- Joins a supported round guide rail to the beam below it, at five places along each rail. Datum: the centreline of the beam's top face.
- Beam: 30 mm wide, with a central slot 8.2 mm wide between lips 1.6 mm thick. M5 nuts, 12 mm long, sit in the slot.
- Rail: flat base 40 mm wide and 5 mm thick, with a pair of 6 mm holes at ±15 mm across the beam, for M5 screws, at each of the five places. The pairs are 160 mm apart along the rail.
- The rail must lie parallel to the beam without being measured in.
- Worst load on one rail, taken by the nearest pad, if the carriage's lift jams at one side: 245 N down or 210 N up.
- Dry lab air, some drips.
- 500 a year.

The rail's holes lie right over the edges of the beam, 15 mm from the slot's middle, so rail and beam can't share a screw. The pad has one hole for the beam and two threads for the rail.

It is milled from 6061, 45 mm long and 8 mm thick. In the middle a countersunk M5 hole leads to the slot nut; the head must be flush because the rail covers it. The M5 threads at ±15 mm go right through, and a 12 mm screw uses 7 mm of them.

Alignment is built in. Two tongues, 8 mm wide, drop into the 8.2 mm slot. They are 1.5 mm deep, just less than the lips, and leave 19 mm between them for the nut. Along one side a fence, 3 mm thick and 2 mm high, stands against the rail's base. Pushing the rail against five fences sets it straight. Along the slot the pads are free, and the rail will cover their screws, so they are tightened first, with a 115 mm spacer held between each pad and the next. That gives the rail's pitch of 160 mm, and its 6 mm holes let a pad lie 0.5 mm off. With 500 a year, that saves measuring at every machine.

The part in CadQuery (millimetres):

```python
"""Rail pad. Its tongue lies in the beam's slot, on both sides of the nut, and the rail's base is pushed against its fence."""

import cadquery as cq

SIDES = (-1, 1)
CLEAR = {3: 3.4, 4: 4.5, 5: 5.5, 6: 6.6}
SUNK_HEAD = {3: (6.72, 2), 5: (11.2, 3)}  # ISO 10642: head and key
RAIL_BASE = (40, 5)
RAIL_HOLES = 30
PAD_L = 45
PAD_T = 8
PAD_SINK = SUNK_HEAD[5][0]
PAD_TONGUE = (13, 8, 1.5)
PAD_FENCE = (3, 2)

fence = (
    cq.Workplane("XY", origin=(0, RAIL_BASE[0] / 2, 0))
    .box(PAD_L, PAD_FENCE[0], PAD_T + PAD_FENCE[1], centered=(True, False, False))
)
tongue = (
    cq.Workplane("XY")
    .pushPoints([(s * (PAD_L - PAD_TONGUE[0]) / 2, 0) for s in SIDES])
    .rect(PAD_TONGUE[0], PAD_TONGUE[1])
    .extrude(-PAD_TONGUE[2])
)

pad = (
    cq.Workplane("XY")
    .box(PAD_L, RAIL_BASE[0], PAD_T, centered=(True, True, False))
    .union(fence)
    .union(tongue)
    .copyWorkplane(cq.Workplane("XY", origin=(0, 0, PAD_T)))
    .pushPoints([(0, 0)])
    .cskHole(CLEAR[5], PAD_SINK, 90)
    .pushPoints([(0, s * RAIL_HOLES / 2) for s in SIDES])
    .hole(5)
)

result = pad
```
